A small pool-cleaning robot rolls on three identical free wheels, so 300,000 are needed a year. Each turns on a fixed or skewing 5 mm stainless pin whose centre is 27 mm above the pool floor. The faces that guide its hub are 30.4 mm apart, and the well around it is 34 mm wide and reaches 30.5 mm above the pin. Under water it carries about 2 N; set down on the poolside with the hull still full, about 35 N at the front and 20 N at each rear wheel. It runs wet in chlorinated water, without grease, and the robot has only a few newtons of thrust to roll it.

With so little thrust, the wheel has to roll easily and stay cheap. I mould it in PP, which runs wet on stainless and doesn't mind chlorine.

The height of the pin sets the radius at 27 mm. The tread is crowned by 2.2 mm, so a skewed wheel turns on a narrow track and doesn't scrub an edge. The hub is 30 mm long, which leaves 0.2 mm a side. Its bore is 5.24 mm in the middle and opens to 5.6 mm toward both ends for draft, so the wheel can still wobble on its pin by 1.2° each way, 0.6 mm at the tread. A shorter hub would let it wobble more.

Solid, the wheel would sink and warp as it cools. So a 2 mm web in the middle plane carries the rim, an inner ring and the hub, with 12 short ribs outside the ring and 6 inside it on each face. That takes the 35 N, and both halves of the mould pull straight off the web.

The part in CadQuery (millimetres):

```python
"""Wheel. A crowned tread on a thin web, with ribs on both sides.
It lies on its side here: the pin runs along z, and the origin is the middle of the hub."""

import cadquery as cq

DRAFT = 0.6
WHEEL_R = 27
WHEEL_HALF, HUB_HALF = 9, 15


def ribs(x0, x1, width, height, count):
    """Ribs from radius x0 to x1, standing on z = 0 and narrowing by their draft."""
    return (
        cq.Workplane("XY")
        .polarArray((x0 + x1) / 2, 0, 360, count)
        .rect(x1 - x0, width)
        .extrude(height, taper=DRAFT)
    )


half, hub = WHEEL_HALF, HUB_HALF
upper = [(23.6, half - 1), (23.3, 1), (19.9, 1), (19.7, half), (18.2, half), (18, 1), (4.9, 1), (4.6, hub), (3.2, hub), (2.8, hub - 0.5)]
wheel = (
    cq.Workplane("XZ")
    .moveTo(WHEEL_R - 2.2, -half + 1)
    .threePointArc((WHEEL_R, 0), (WHEEL_R - 2.2, half - 1))
    .polyline([*upper, (2.62, 0), *[(r, -z) for r, z in reversed(upper)]], includeCurrent=True)
    .close()
    .revolve(360, (0, 0, 0), (0, 1, 0))
)
for side in (
    ribs(19, 24, 1.4, half - 1.2, 12),
    ribs(4.2, 18.8, 1.5, half - 3, 6),
):
    wheel = wheel.union(side).union(side.mirror("XY"))

result = wheel
```
